A service hatch on the deck of an outdoor snow robot covers the main fuse and the safety electronics. Something has to keep meltwater out between the two flat aluminium plates. Positions are from the middle of the hatch.

- Hatch: 228 × 266 mm, corners of 10 mm radius.
- Opening in the deck: 184 × 222 mm, corners of 12 mm radius.
- Eight M5 screws: at the four corners, x ±104, y ±123 mm, and midway along each side.
- Gap between the plates when screwed down: 1.6 mm, with no other spacer.
- Standing water and road salt, −30 to +40 °C.
- The hatch is opened often and must not shed the seal.
- Two a year.

If nothing else stopped the hatch, the seal itself would have to carry the clamping force of the screws. Soft foam alone would go flat under the screws and bulge between them. Solid EPDM sheet, 2 mm thick, would have to be squeezed by a fifth to reach the 1.6 mm gap.

The screws can't squeeze it that far. With a modulus of about 4 MPa, a fifth takes 0.8 MPa even if the rubber can spread freely: 16 kN over the 19 600 mm² of a frame with 5.5 mm screw holes, or 2 kN at each screw. Stuck to the hatch and eleven times as wide as it is thick, it can hardly spread and takes several times that, more than the 5 kN or so that an M5 screw gives. The hatch would bow up between the screws, 104 and 123 mm apart, and leak there.

So the seal is closed-cell EPDM foam, 2.5 mm thick, with 12.5 mm screw holes. EPDM stays elastic in the cold and stands weather. In each hole lies a stainless M6 washer, 12 mm across and 1.6 mm thick; I ask the hatch's designer to have all eight glued to the hatch, round its screw holes. The washers take the clamping force and set the gap, so the foam can't go flat under the screws. It is squeezed by 36%, which takes only about 0.1 MPa, or 240 N at each screw, and 3.7 mm of it remains outside each hole.

The brief wants no other spacer, and the washers are just that. Without them foam goes flat under the screws, and solid rubber can't be squeezed down to the gap. I've drawn the seal for the washers, but the lead engineer must put them to the buyer, who must agree to them before the seal is cut.

The frame fills the whole 22 mm land between opening and hatch edge. The screws pass through it, 10 mm in from the edge, and their 12.5 mm holes leave foam on both sides of each screw. One closed frame has no joints that could leak at the corners.

The sheet is self-adhesive and stays on the hatch when it is lifted. Laser cutting needs no tool, which suits two pieces a year.

The part in CadQuery (millimetres):

```python
"""Hatch gasket."""

import cadquery as cq

WASHER_HOLE = 12.5  # round the M6 washers, 12 across and 1.6 thick, that set the gap
SEAL_T = 2.5  # closed-cell foam, squeezed to the height of the washers
HATCH, HATCH_RIM, HATCH_EDGE = (228, 266), 22, 10  # size, width of the land, and the screws' distance from the edge, which is also the corner radius
HATCH_SCREWS = [(a * (HATCH[0] / 2 - HATCH_EDGE), b * (HATCH[1] / 2 - HATCH_EDGE)) for a in (-1, 0, 1) for b in (-1, 0, 1) if a or b]

hatchway = (
    cq.Workplane("XY")
    .rect(HATCH[0] - 2 * HATCH_RIM, HATCH[1] - 2 * HATCH_RIM)
    .extrude(SEAL_T)
    .edges("|Z")
    .fillet(12)
)

gasket = (
    cq.Workplane("XY")
    .rect(*HATCH)
    .extrude(SEAL_T)
    .edges("|Z")
    .fillet(HATCH_EDGE)
    .cut(hatchway)
    .cut(cq.Workplane("XY").pushPoints(HATCH_SCREWS).circle(WASHER_HOLE / 2).extrude(SEAL_T))
)

result = gasket
```
